Under the work of a plasma cutting table hang 27 loose slats, 2 mm thick, with undersides 114.3 mm above the frame's bottom and tooth roots at 134.7 mm; this lengthwise part, 600 a year, keeps them upright, and props them when 500 N lands on a few, but must stay clear of the 0.45 mm sag of normal loads. With x from mid-length and z from the bottom, slats stand every 25.4 mm to x ±254, then at ±304.8, ±355.6 and ±406.4; end plates with inner faces at x ±453.2 have slots for 31.75 mm tabs at z 38.1 and 88.9; 4 mm cross ribs at x 0 and ±256 are open from their tops down to z 56; and corner plates bring 31.75 x 4 mm tabs along the bottom at x ±304.8 and ±406.4. Hot slag falls past it, and the frame must stay light enough to lift.

The rib works on edge, so it is a flat 4 mm S235 blank, laser cut. Cutting all the slat notches in one program keeps their floors in line.

It stands 127 mm high, 7.7 mm below the tooth roots and so away from the arc. Each notch is 2.5 mm wide with a flared mouth, and its floor at 113.8 mm leaves 0.5 mm under the slat: more than normal sag, yet soon reached by a heavy local load. Small side reliefs keep the floor flat.

From below, 4.4 mm slots run up to z 56 and drop over the cross ribs. Four windows lighten the rib by about 1.6 kg.

The price is a bar only 12.2 mm high between window and notch. If one rib took all 500 N over a 201 mm window, 500 x 201 / 8 / 99 mm³ = 127 MPa, against 235 MPa yield.

CAD program (FreeCAD, mm):

```python
"""Long rib. Keeps the slats upright, and props those that a heavy load bends."""

import FreeCAD as App
import Part
from FreeCAD import Vector

IN = 25.4
LENGTH = 36 * IN
HEIGHT = 6 * IN
T = 4
BAY = 8 * IN                        # a corner bay, over its walls and ribs
CROSS_RIB_X = (LENGTH + T) / 2 - BAY
LONG_RIB_H = 5 * IN
CROSS_RIB_H = 112                   # clear of the slats
CROSS_RIB_XS = (-CROSS_RIB_X, 0, CROSS_RIB_X)
END_X = (LENGTH - T) / 2
BORDER, WINDOW_R = 1 * IN, 0.5 * IN                     # metal left round a window; its corners
GRID = 2 * IN
SLAT_H = 1.5 * IN
SLAT_T = 2
SLAT_PITCH = 1 * IN
SLAT_XS = [n * SLAT_PITCH for n in (-16, -14, -12, *range(-10, 11), 12, 14, 16)]
SLAT_SLOT = SLAT_T + 0.5            # a slat lifts out by hand
SLAT_Z = HEIGHT - SLAT_H            # underside of a slat that hangs by its ears in the rails
SLAT_SAG = 0.5                      # a heavily loaded slat bends so far, then the long ribs prop it
NOTCH_Z = SLAT_Z - SLAT_SAG         # notch floors of the long ribs
SEAT_RELIEF_D = 3
TAB, RELIEF_D = 1.25 * IN, 4
PLAY = 0.4                          # in a slot: for sheet 0.3 over size and 0.1 of the cut
LEAD_IN = 1                         # chamfer on the tabs and at the mouths of the ribs' slots
LONG_TAB_ZS = (1.5 * IN, 3.5 * IN)
HALVING_Z = CROSS_RIB_H / 2         # where the long ribs sit on the cross ribs
BAY_X = (LENGTH - BAY) / 2
PLATE_TABS = (-GRID, GRID)


def sheet(path):
    """Sheet with a closed outline: (x, z) is a line to there, (xm, zm, x, z) an arc by way of (xm, zm)."""
    edges = []
    start = Vector(path[-1][-2], -T / 2, path[-1][-1])
    for step in path:
        end = Vector(step[-2], -T / 2, step[-1])
        if len(step) == 4:
            edges.append(Part.Arc(start, Vector(step[0], -T / 2, step[1]), end).toShape())
        else:
            edges.append(Part.LineSegment(start, end).toShape())
        start = end
    return Part.Face(Part.Wire(edges)).extrude(Vector(0, T, 0))


def cut_plate_notches(rib, bay):
    """Notches in a bottom edge, one sheet deep, for the tabs of two corner plates."""
    w, r = (TAB + PLAY) / 2, RELIEF_D / 2
    # relieved across both ends so that a square tab seats
    notch = sheet([
        (-w, 0), (w, 0), (w, T),
        (w - r, T + r, w - 2 * r, T),
        (-w + 2 * r, T),
        (-w + r, T + r, -w, T),
    ])
    return rib.cut([notch.translated(Vector(side * bay + tab, 0, 0)) for side in (-1, 1) for tab in PLATE_TABS])


def tab_path(span, side, z):
    """Outline of a chamfered tab with a relief beside each root; upwards on the right, downwards on the left."""
    root, tip, end, r = span / 2, span / 2 + T, TAB / 2, RELIEF_D / 2
    path = [
        (root, -end - 2 * r),
        (root - r, -end - r, root, -end),
        (tip - LEAD_IN, -end),
        (tip, -end + LEAD_IN),
        (tip, end - LEAD_IN),
        (tip - LEAD_IN, end),
        (root, end),
        (root - r, end + r, root, end + 2 * r),
    ]
    return [tuple(side * c + (z if i % 2 else 0) for i, c in enumerate(step)) for step in path]


def cut_edge_slots(rib, xs, width, depth):
    """Slots with a flared mouth that run up from a bottom edge."""
    w = width / 2
    slot = sheet([(-w - LEAD_IN, 0), (w + LEAD_IN, 0), (w, LEAD_IN), (w, depth), (-w, depth), (-w, LEAD_IN)])
    return rib.cut([slot.translated(Vector(x, 0, 0)) for x in xs])


def cut_slat_notches(rib, xs):
    """Notches with a flared mouth that run down from the top edge."""
    w, r, top = SLAT_SLOT / 2, SEAT_RELIEF_D / 2, LONG_RIB_H
    notch = sheet([
        (-w, NOTCH_Z), (w, NOTCH_Z),
        (w + r, NOTCH_Z + r, w, NOTCH_Z + 2 * r),
        (w, top - LEAD_IN), (w + LEAD_IN, top),
        (-w - LEAD_IN, top), (-w, top - LEAD_IN),
        (-w, NOTCH_Z + 2 * r),
        (-w - r, NOTCH_Z + r, -w, NOTCH_Z),
    ][1:])
    return rib.cut([notch.translated(Vector(x, 0, 0)) for x in xs])


def cut_windows(rib, plates, height):
    """A window between each two neighbouring plates."""
    windows = []
    for left, right in zip(plates, plates[1:]):
        width = right - left - T - 2 * BORDER
        window = Part.makeBox(width, T, height - 2 * BORDER, Vector((left + right - width) / 2, -T / 2, BORDER))
        corners = [e for e in window.Edges if e.BoundBox.YLength > T / 2]
        windows.append(window.makeFillet(WINDOW_R, corners))
    return rib.cut(windows)


span = LENGTH - 2 * T
outline = [(span / 2, 0)]
for z in LONG_TAB_ZS:
    outline += tab_path(span, 1, z)
outline += [(span / 2, LONG_RIB_H), (-span / 2, LONG_RIB_H)]
for z in reversed(LONG_TAB_ZS):
    outline += tab_path(span, -1, z)
outline.append((-span / 2, 0))

rib = sheet(outline)
rib = cut_windows(rib, (-END_X, *CROSS_RIB_XS, END_X), LONG_RIB_H)
rib = cut_plate_notches(rib, BAY_X)
# halving slots
rib = cut_edge_slots(rib, CROSS_RIB_XS, T + PLAY, HALVING_Z)
# slat notches with relieved floors
rib = cut_slat_notches(rib, SLAT_XS)

result = rib
Part.show(result)
```
